- Job: join the two slide guides of a hydraulic paver clamp and carry the central pedestal from which everything hangs.
- The guides are parallel boxes, 72 mm wide, with centres 260 mm either side of the centre line. Their flat tops are the height datum, and the part is welded on them.
- Two upright pedestal cheeks, 8 mm thick and 22 mm apart, straddle the centre line and are cut out to fit round the part.
- A sliding carriage passes 59 mm above the datum.
- The main cylinder is pinned between the cheeks 43 mm below the datum. It pulls along the guides with up to 24.3 kN.
- Clamp and stones hang from the pedestal with about 6 kN.
- Plated after welding; used outdoors. One per clamp, 200 a year.

The cylinder's pull is four times the weight, and it acts sideways on this beam. So a rectangular tube lies flat, with its 100 mm side along the pull: 100 × 40 × 5 mm, S355.

Taken as a simple beam over 520 mm, the pull gives 24.3 × 0.52 / 4 = 3.2 kNm, or 117 MPa. The weight adds 0.78 kNm about the weak axis, 51 MPa. At the tube's rounded corners they add up to about 150 MPa. The pull also acts 63 mm below the tube's middle and twists it. A closed section takes that with about 23 MPa of shear; an open channel would wind up.

Its 40 mm height leaves 19 mm under the carriage. The tube is sawn square to 582 mm, so each end stops 5 mm short of the guide's outer face and leaves a ledge for the weld. It needs no holes, because the cheeks fit round it.

The part in CadQuery (millimetres):

```python
"""Bridge. X runs along the guides, Z up; the origin is the tube's middle, 20 mm above the guides' tops."""

import cadquery as cq

PLATE = 5
GUIDE_Y = 260
ARM_W = 50
PAD_ROOM = 6
GUIDE_IN_W = ARM_W + 2 * PAD_ROOM
GUIDE_W = GUIDE_IN_W + 2 * PLATE
GUIDE_OUTER = GUIDE_Y + GUIDE_W / 2
BRIDGE_W, BRIDGE_H, BRIDGE_WALL = 100, 40, 5


def box_section(w, h, wall, length):
    outer = cq.Workplane("XY").box(w, length, h).edges("|Y").fillet(2 * wall)
    inner = cq.Workplane("XY").box(w - 2 * wall, length, h - 2 * wall).edges("|Y").fillet(wall)
    return outer.cut(inner)


bridge = box_section(BRIDGE_W, BRIDGE_H, BRIDGE_WALL, 2 * (GUIDE_OUTER - PLATE))

result = bridge
```
